A toy quadcopter holds its height by a pressure sensor on its circuit board, and gusts from the rotors upset the reading. This part stands on the board round the sensor and carries a porous cover, 5.6 mm square and 1 mm thick, clear above it.

With the sensor's centre on the board as datum, the sensor measures 2.5 mm along x, 2.0 mm along y and about 1 mm high. Its port is on top and must stay open to the air under the cover. The nearest soldered pins are 4.4 mm away along x. Nothing may press on the sensor, as that would shift its reading.

There is no load but the cover's weight and the shaking of flight. It is put on by hand after soldering. Quantity: 100,000 a year.

Nothing here needs strength, but the part must seal against a board that is not quite flat and must not press on the sensor. Soft foam does both, and die cutting makes it from sheet. The die must be machined from solid steel. A steel-rule die won't do: its blades are about 0.7 mm thick, can't be bent to so small a window, and would leave only 0.6 mm of the die's board between window and outline. Adhesive holds it to the board and holds the cover to it.

The outline is 5.6 mm square, the same as the cover, so the two line up by eye. That reaches 2.8 mm from the centre and stays clear of the pins. The window is 3 × 2.6 mm, which leaves 0.25 to 0.3 mm round the sensor for placing by hand. The walls are then 1.3 to 1.5 mm wide, enough for the adhesive to hold.

At 2 mm thick it keeps the cover about 1 mm above the port. The corners are rounded.

The part in CadQuery (millimetres):

```python
"""Sensor frame. Stands round the pressure sensor and carries its cover."""

import cadquery as cq

SENSOR_FRAME = (5.6, 5.6, 2)
SENSOR_WINDOW = (3, 2.6)
FOAM_CORNER = 1


def foam_strip(length, width, thick):
    return (
        cq.Workplane("XY")
        .rect(length, width)
        .extrude(thick)
        .edges("|Z")
        .fillet(FOAM_CORNER)
    )


window = (
    cq.Workplane("XY")
    .rect(*SENSOR_WINDOW)
    .extrude(SENSOR_FRAME[2])
    .edges("|Z")
    .fillet(FOAM_CORNER / 2)
)

frame = foam_strip(*SENSOR_FRAME).cut(window)

result = frame
```
